- Stiffens the lower end of a robot's upper-arm tube, where two side plates drive it, and gives the fasteners something to hold in.
- Tube: 30 x 20 mm outside, 27 x 17 mm inside with corners rounded to 0.5 mm, wall 1.5 mm. Datum: the tube's end, measured inward.
- Holes on the middle of both narrow sides: 3.4 mm at 11.5, 19 and 26.5; 3 mm pin holes at 4.5 and 33.5. The 3.04 mm side plates have the same holes.
- One 3.4 mm hole in the middle of a wide side, at 19.
- A cable leaves through a grommet whose inner lip begins at 39.5; stay short of it.
- A finished lead with a 10 x 4.5 mm plug must pass through.
- Load: 24.3 N m peak about the crosswise axis, half from each plate.
- It must stay put while the tube is slid between the plates.
- Quantity: 200 a year.

The tube wall is only 1.5 mm, too thin for threads, and a cable has to pass the middle. A U-shaped channel answers both. I mill it from 6061 bar.

It measures 26.8 x 16.8 mm, 0.1 mm a side less than the bore, and is 38 mm long, which takes in both pin holes and ends before the grommet. The channel is 16.5 mm wide and 12.4 mm deep, so the plug passes easily.

That leaves prongs of 5.15 mm, each with three M3 threads and two 3 mm pin holes. The pins take the moment: 12.15 N m over 29 mm is 420 N. If the prong took it all, the bearing stress would be 420 / (3 × 5.15) = 27 MPa.

The web is 4.4 mm thick. Its M3 thread takes a screw through the tube's wide side, which holds the insert before the side plates are on. Chamfers of 0.4 mm clear the tube's inner corners.

The part in CadQuery (millimetres):

```python
"""Root insert. Its z starts at the tube's end; UPPER_ROOT, ROOT_SCREWS and ROOT_PINS are measured from the axis that the side plates turn about, 24 mm below that end."""

import cadquery as cq

LEAD_IN = 0.4
SCREW_D = 3
PIN_D = 3
TUBE_W = 30
TUBE_D = 20
TUBE_WALL = 1.5
UPPER_ROOT = 24
ROOT_INSERT = 38
ROOT_SCREWS, ROOT_PINS = (35.5, 43, 50.5), (28.5, 57.5)  # the screws clamp, the pins take the moment
ROOT_KEEPER = ROOT_SCREWS[1]  # the screw in the tube's wide side that holds the insert
PLUG_W, PLUG_D = TUBE_W - 2 * TUBE_WALL - 0.2, TUBE_D - 2 * TUBE_WALL - 0.2  # what slides into a tube
CHANNEL_W, CHANNEL_WEB = 16.5, 4.4


def cross_holes(heights, d):
    return (
        cq.Workplane("YZ")
        .pushPoints([(0, z - UPPER_ROOT) for z in heights])
        .circle(d / 2)
        .extrude(PLUG_W / 2, both=True)
    )


plug = (
    cq.Workplane("XY")
    .box(PLUG_W, PLUG_D, ROOT_INSERT, centered=(True, True, False))
    .edges("|Y")
    .fillet(1)
    .faces("|Y")
    .edges()
    .chamfer(LEAD_IN)
)

channel = (
    cq.Workplane("XY", origin=(0, CHANNEL_WEB - PLUG_D / 2, 0))
    .box(CHANNEL_W, PLUG_D, ROOT_INSERT, centered=(True, False, False))
)

keeper_hole = (
    cq.Workplane("XZ")
    .center(0, ROOT_KEEPER - UPPER_ROOT)
    .circle(SCREW_D / 2)
    .extrude(PLUG_D / 2)
)

result = (
    plug.cut(channel)
    .cut(cross_holes(ROOT_SCREWS, SCREW_D))
    .cut(cross_holes(ROOT_PINS, PIN_D))
    .cut(keeper_hole)
)
```
